On our sealing machine the upper roller can be pulled off sideways after undoing a single M6 cap screw in the end of its shaft. What is missing is the washer for that screw.

The roller's steel hub has a 12 mm bore with a keyway that reaches 7.8 mm from the axis. Its end face is 22 mm across and stands 0.5 mm proud of the shaft's end. The screw head is 10 mm across. The washer should clamp the hub along the shaft and keep lint out of the keyway.

This end of the roller is open, and the operator handles it at every roller change and guides cloth close below it. The roller turns at up to 122 rpm. There is warm air and lint, and no grease should be needed here. Plan for 300 pieces a year.

The screw head is smaller than the hub's bore, so the washer has to bridge the gap and carry the whole clamping force from a 10 mm head to a face that begins at 12 mm. I make it 4 mm thick, which gives π x 10 x 4 = 126 mm² in shear round the head.

Its diameter is 20 mm. That reaches 2.2 mm beyond the floor of the keyway, so the keyway is covered, and it stays within the 22 mm face of the hub. As the hub stands 0.5 mm proud of the shaft, the screw pulls on the hub and not on the shaft's end. The hole is 6.6 mm.

The outer rim has a 1 mm chamfer, because hands and cloth come near it.

It is turned and drilled from stainless 304 bar and tumbled. Bare stainless doesn't rust, and there is no coating to rub off onto the operator's hands or the cloth.

The part in FreeCAD (millimetres):

```python
"""Roller washer."""

import FreeCAD as App
import Part
from FreeCAD import Vector

ROLLER_WASHER_D = 20
ROLLER_WASHER_T = 4


def turned(*points):
    """Revolves corners (radius, z) about z."""
    corners = [Vector(r, 0, z) for r, z in points]
    profile = Part.Face(Part.makePolygon(corners + corners[:1]))
    return profile.revolve(Vector(0, 0, 0), Vector(0, 0, 1), 360)


rim, top = ROLLER_WASHER_D / 2, ROLLER_WASHER_T
piece = turned((3.3, 0), (rim, 0), (rim, top - 1), (rim - 1, top), (3.3, top))

result = piece
Part.show(result)
```
